A cuff above the knee is open in front, and we need the strap that closes it. Seen from above, the cuff's front is a half circle of 65 mm radius. The strap is fixed at the outer side, where the half circle begins, by one 4 mm rivet 16 mm in from its end. Hook tape, 32 mm wide, covers the front of the cuff from the inner side to 51.5 degrees past the front toward the outer. A 1 mm woven loop lining, 36 mm wide, will be sewn under the strap, starting 2 mm in from its free end. The thigh pushes forward with about 210 N, half of it on each strap end. Helpers change often and must see which strap belongs to which cuff. Sweat, several openings a day. One shape must serve both legs; 240 a year.

Leather, 2 mm thick, bends round the thigh and can be dyed orange to match its cuff, which tells a new helper where it goes.

It starts at the rivet's side and reaches 18 degrees past the front. With the tape's 51.5 degrees on the other side, less the lining's 2 mm at the tip, that gives about 77 mm of overlap, or roughly 24 square cm on the 32 mm tape. At 105 N the closure works at little more than 4 N per square cm, so there is no need for a longer strap.

The strap is 38 mm wide, 1 mm past its lining on each side, so the leather edge is what the hand meets. The free end has 15 mm corner radii, which are easy to grip and do not curl up. The fixed end is square, with a 4.1 mm hole for the rivet.

It is cut flat and shaped round a form. Being even about its centre line, it turns over for the other leg.

CAD program (build123d, mm):

```python
"""Orange strap, in its worn shape.

The front faces -Y and the rivet's side +X. The origin is 12 mm behind the centre of the cuff's front half circle, at the middle of the strap's width.
"""

import math
from collections import namedtuple
from functools import cache
from build123d import *

KNEE_HALF = 65
RIVET_D = 4
RIVET_HOLE = 4.1
Cuff = namedtuple("Cuff", "half height rise reach band")
ORANGE = Cuff(KNEE_HALF, 54, 0, 18, 32)
CUFF_FLAT, CUFF_BACK, CUFF_GAP, CUFF_OPEN = 12, 10, 2, 55  # flat under the upright, flat at the back, the opening and its angle
BAND_T, BAND_TAB, BAND_EDGE, TAB_RIVET = 3, 28, 2 * RIVET_D, 16
LEATHER_T = 2
CUFF_T = 1.5
LINER_T = 4
LINER_RIM = 2
LOOP_T = 1
STRAP_W = 38
STRAP_TIP = 15
STRAP_PATCH = 36
CORNER = 4
WAIST_X = 161
Run = namedtuple("Run", "at heading length curve")
Strip = namedtuple("Strip", "course start end lift thick")


def way(angle):
    return Vector(math.cos(angle), math.sin(angle))


def course(*corners):
    """Runs through corners (x, y) and (x, y, radius)."""
    points = [Vector(*c[:2]) for c in corners]
    headings = [math.atan2((b - a).Y, (b - a).X) for a, b in zip(points, points[1:])]
    runs, at = [], points[0]
    for corner, point, heading, onward in zip(corners[1:], points[1:], headings, headings[1:] + headings[-1:]):
        turn, radius = (onward - heading + math.pi) % math.tau - math.pi, corner[2] if len(corner) > 2 else 0
        tangent = radius * math.tan(abs(turn) / 2)
        straight = (point - at).dot(way(heading)) - tangent
        assert straight > -1e-6, f"no room for the bend at {corner}"
        if straight > 1e-6:
            runs.append(Run(at, heading, straight, 0))
        if radius:
            arc = Run(point - way(heading) * tangent, heading, radius * abs(turn), math.copysign(1 / radius, turn))
            if runs and math.isclose(runs[-1].curve, arc.curve):
                runs[-1] = runs[-1]._replace(length=runs[-1].length + arc.length)
            else:
                runs.append(arc)
        at = point + way(onward) * tangent
    return tuple(runs)


def spot(runs, s, lift=0.0, z=0.0):
    """The plane at s along a course and lift to its right: x onward, y up, z outward."""
    for run in runs[:-1]:
        if s <= run.length:
            break
        s -= run.length
    else:
        run = runs[-1]
    turn = s * run.curve
    at = run.at + way(run.heading + turn / 2) * (2 * math.sin(turn / 2) / run.curve if run.curve else s)
    out = way(run.heading + turn - math.pi / 2)
    return Plane(at + out * lift + Vector(0, 0, z), x_dir=way(run.heading + turn), z_dir=out)


def spans(strip):
    """The stretch of each run that a strip covers: from, to, curvature."""
    s, out = 0, []
    for run in strip.course:
        a, b = max(s, strip.start), min(s + run.length, strip.end)
        if b - a > 1e-6:
            out.append((a, b, run.curve))
        s += run.length
    return out


def side_line(strip, lift):
    with BuildLine() as line:
        for a, b, curve in spans(strip):
            start, middle, end = (spot(strip.course, s, lift).origin for s in (a, (a + b) / 2, b))
            ThreePointArc(start, middle, end) if curve else Line(start, end)
    return line.line


def plan(strip):
    """A strip seen on edge."""
    lifts = (strip.lift, strip.lift + strip.thick)
    with BuildSketch() as sketch:
        with BuildLine():
            for lift in lifts:
                add(side_line(strip, lift))
            for s in (strip.start, strip.end):
                Line(*(spot(strip.course, s, lift).origin for lift in lifts))
        make_face()
    return sketch.sketch


def end_edges(edges, strip, s):
    """The two short edges at one end of a strip."""
    middle = spot(strip.course, s, strip.lift + strip.thick / 2).origin
    return [e for e in edges if math.hypot((e.center() - middle).X, (e.center() - middle).Y) < 0.01 and e.length < strip.thick + 0.5]


def ribbon(strip, width, corners=(CORNER, CORNER)):
    """A strip of that width with rounded corners."""
    with BuildPart() as part:
        extrude(plan(strip), width / 2, dir=(0, 0, 1), both=True)
        for s, radius in zip((strip.start, strip.end), corners):
            if radius:
                fillet(end_edges(part.edges(), strip, s), radius)
    return part.part


def slanted_slab(height, slope):
    with BuildPart() as slab:
        with BuildSketch(Plane.XZ):
            Polygon(*[(x * WAIST_X, slope * x * WAIST_X + z * height / 2) for x, z in ((-1, -1), (1, -1), (1, 1), (-1, 1))], align=None)
        extrude(amount=WAIST_X, both=True)
    return slab.part


def slanted_ribbon(strip, width, corners, slope):
    """A strip that rises toward +x, its edges still square to its faces."""
    slab, trim = slanted_slab(width, slope), 0.6
    walls = [Face.extrude(Pos(0, 0, -WAIST_X) * edge, (0, 0, 2 * WAIST_X)) for edge in side_line(strip, strip.lift).edges()]
    skin = Shell([face for wall in walls for face in (wall & slab).faces()])
    with BuildPart() as part:
        add(Solid.thicken(skin, -strip.thick))
        for s, inward, radius in zip((strip.start, strip.end), (1, -1), corners):
            if radius:
                end = spot(strip.course, s, strip.lift, slope * spot(strip.course, s, strip.lift).origin.X)
                with BuildSketch(end) as nib:
                    Rectangle(2 * radius + trim, 2 * width)
                    with BuildSketch(mode=Mode.SUBTRACT) as kept:
                        rise, near, far, half = slope * end.x_dir.X, -inward * trim / 2, inward * width, width / 2 + trim
                        Polygon(*[(x, rise * x + y) for x, y in ((near, -half), (far, -half), (far, half), (near, half))][::inward], align=None)
                        fillet(kept.vertices().group_by(Axis.X)[0 if inward > 0 else -1], radius)
                extrude(amount=2 * strip.thick + radius / 2, both=True, mode=Mode.SUBTRACT)
    return part.part


def band_rivets(cuff):
    return BAND_EDGE - cuff.band / 2, cuff.band / 2 - BAND_EDGE


Layers = namedtuple("Layers", "band cuff liner loop strap patch tape rivets tab")


@cache
def layers(cuff):
    r = cuff.half
    front, back, rear_r = -r - CUFF_FLAT, r + CUFF_FLAT - CUFF_BACK, r - CUFF_BACK
    runs = course((-r, 0), (-r, front, r), (r, front, r), (r, back, rear_r), (-r, back, rear_r), (-r, front, r), (r, front, r), (r, 0))
    degree = math.radians(r)
    ahead = CUFF_FLAT + 90 * degree
    outer = ahead + 90 * degree + CUFF_FLAT
    lap = outer + 2 * CUFF_FLAT + math.pi * rear_r + 2 * CUFF_BACK
    opening = ahead + CUFF_OPEN * degree
    round_from, round_to = opening + CUFF_GAP / 2, opening + lap - CUFF_GAP / 2
    tip, root = ahead - cuff.reach * degree, outer - CUFF_FLAT
    return Layers(band=Strip(runs, root - BAND_TAB, lap + CUFF_FLAT, -BAND_T, BAND_T),
                  cuff=Strip(runs, round_from, round_to, -BAND_T - CUFF_T, CUFF_T),
                  liner=Strip(runs, round_from, round_to, -BAND_T - CUFF_T - LINER_T, LINER_T),
                  loop=Strip(runs, tip + LINER_RIM, root, 0, LOOP_T),
                  strap=Strip(runs, tip, root, LOOP_T, LEATHER_T),
                  patch=Strip(runs, root - STRAP_PATCH, root, LOOP_T + LEATHER_T, LEATHER_T),
                  tape=Strip(runs, CUFF_FLAT + CUFF_GAP, opening - 2 * CUFF_GAP, -BAND_T, BAND_T),
                  rivets=[(s, at) for s in (outer, lap) for at in band_rivets(cuff)], tab=(root - TAB_RIVET, 0))


def cuff_spot(cuff, s, at, lift=0):
    runs = layers(cuff).band.course
    return spot(runs, s, lift, at + cuff.rise * spot(runs, s).origin.X / cuff.half)


def cuff_layer(cuff, strip, width, corners=(CORNER, CORNER), holes=()):
    with BuildPart() as part:
        add(slanted_ribbon(strip, width, corners, cuff.rise / (cuff.half + strip.lift)) if cuff.rise else ribbon(strip, width, corners))
        for s, at in holes:
            with Locations(cuff_spot(cuff, s, at, strip.lift)):
                Hole(RIVET_HOLE / 2, 2 * strip.thick)
    return part.part


@cache
def cuff_strap(cuff):
    return cuff_layer(cuff, layers(cuff).strap, STRAP_W, (STRAP_TIP, 0), [layers(cuff).tab])


result = cuff_strap(ORANGE)
```
